The upper end of a vertical feed screw needs a seat for its thrust bearing on top of a cast column. Datum is the screw's axis and the column's top face. The column offers two pads, 62 to 104 mm either side of the axis and 5 to 73 mm behind it, with M10 threads at ±80 mm, 13 and 53 mm behind. The bearing is 25 x 62 x 30 mm, with an inner ring 42 mm across. A motor bracket stands on top, clamps the bearing and needs four M6 threads at ±47.5 by ±30 mm. A rubber stop with an M6 stud hangs underneath, 65 mm in front of the axis. The screw can push with 8000 N, and at the top stop the slide pushes up on the rubber just as hard. Sixty are needed a year.

The screw stands 5 mm in front of the pads, so the plate has to reach forward and stay stiff. It is a C45 block, 200 x 144 x 40 mm; steel keeps the bearing's fit as it warms.

The 40 mm is a 29.97 mm seat, bored 61.99 mm, over a 10 mm shoulder with a 54 mm hole that clears the inner ring. The shoulder's shear is 8000 / (π x 62 x 10) = 4 MPa. A seat as deep as the bearing is tall would miss the clamping: bearings are made to their nominal width or slightly under, so the bracket would land on the plate and leave the bearing loose endways. The seat is therefore 0.03 mm shallower than a bearing of full height. Bearings differ by more than that, so each one's outer ring is measured first, the seat of its plate is milled to that height less 0.02 to 0.04 mm, and the two stay together.

At the top stop, 8000 N x 65 mm = 520 N m tries to lift the front. The hard case is the screw driving the slide down: it pushes the bearing up against the bracket, 69 mm from the plate's rear edge, with 8000 N x 69 mm = 552 N m. Held by the two front screws alone, 56 mm from the rear edge, that is 552 / (2 x 0.056) = 4.9 kN each, which M10 takes. All four heads are sunk 16 mm to clear the top. Everything is milled from above and below, in two set-ups, then blackened.

CAD program (OpenSCAD, mm):

```openscad
// Bearing plate. z = 0 is the column's top face; y points to the rear, and the screw's axis stands at y = SCREW_Y.

$fn = 96;

CLEAR = 11;   // M10 clearance hole
SINK = 17.5;  // M10 cap screw head
DEEP = 15;    // blind tapped holes, M6
SCREW_Y = 272;
BEARING_PLATE_T = 40;
BUFFER_HOLE = 11;
THRUST_BORES = [61.99, 54];
THRUST_BEARING_H = 30;  // nominal; for each plate, the measured height of its bearing's outer ring
THRUST_SEAT = THRUST_BEARING_H - 0.03;  // within 0.01: the bearing stands proud, and the motor's bracket clamps it
TOP_BUFFER = [0, 207];

function grid(us, vs) = [for (u = us, v = vs) [u, v]];
function corners(u, v) = grid([-u, u], [-v, v]);

BEARING_PLATE_SCREWS = grid([-80, 80], [285, 325]);
STOOL_SCREWS = corners(47.5, 30);
PLATE_SCREW_SEAT = 24;

eps = 0.01;

module pad(w, h, z0, z1, r) {
    translate([0, 0, z0])
        linear_extrude(z1 - z0)
            offset(r)
                square([w - 2 * r, h - 2 * r], center = true);
}

module holes(d, z0, z1, at = [[0, 0]]) {
    for (p = at)
        translate([p[0], p[1], z0])
            cylinder(d = d, h = z1 - z0);
}

// Holes for cap screws whose heads bear at seat.
module counterbores(mouth, seat, end, at) {
    holes(SINK, seat, mouth + eps, at);
    holes(CLEAR, end - eps, seat + eps, at);
}

difference() {
    translate([0, SCREW_Y - 3, 0])
        pad(200, 144, 0, BEARING_PLATE_T, r = 10);

    translate([0, SCREW_Y, 0]) {
        holes(THRUST_BORES[0], BEARING_PLATE_T - THRUST_SEAT, BEARING_PLATE_T + eps);
        holes(THRUST_BORES[1], -eps, BEARING_PLATE_T + eps);
    }
    counterbores(BEARING_PLATE_T, PLATE_SCREW_SEAT, 0, BEARING_PLATE_SCREWS);
    translate([0, SCREW_Y, 0])
        holes(6, BEARING_PLATE_T - DEEP, BEARING_PLATE_T + eps, STOOL_SCREWS);
    holes(6, -eps, BUFFER_HOLE, [TOP_BUFFER]);
}
```
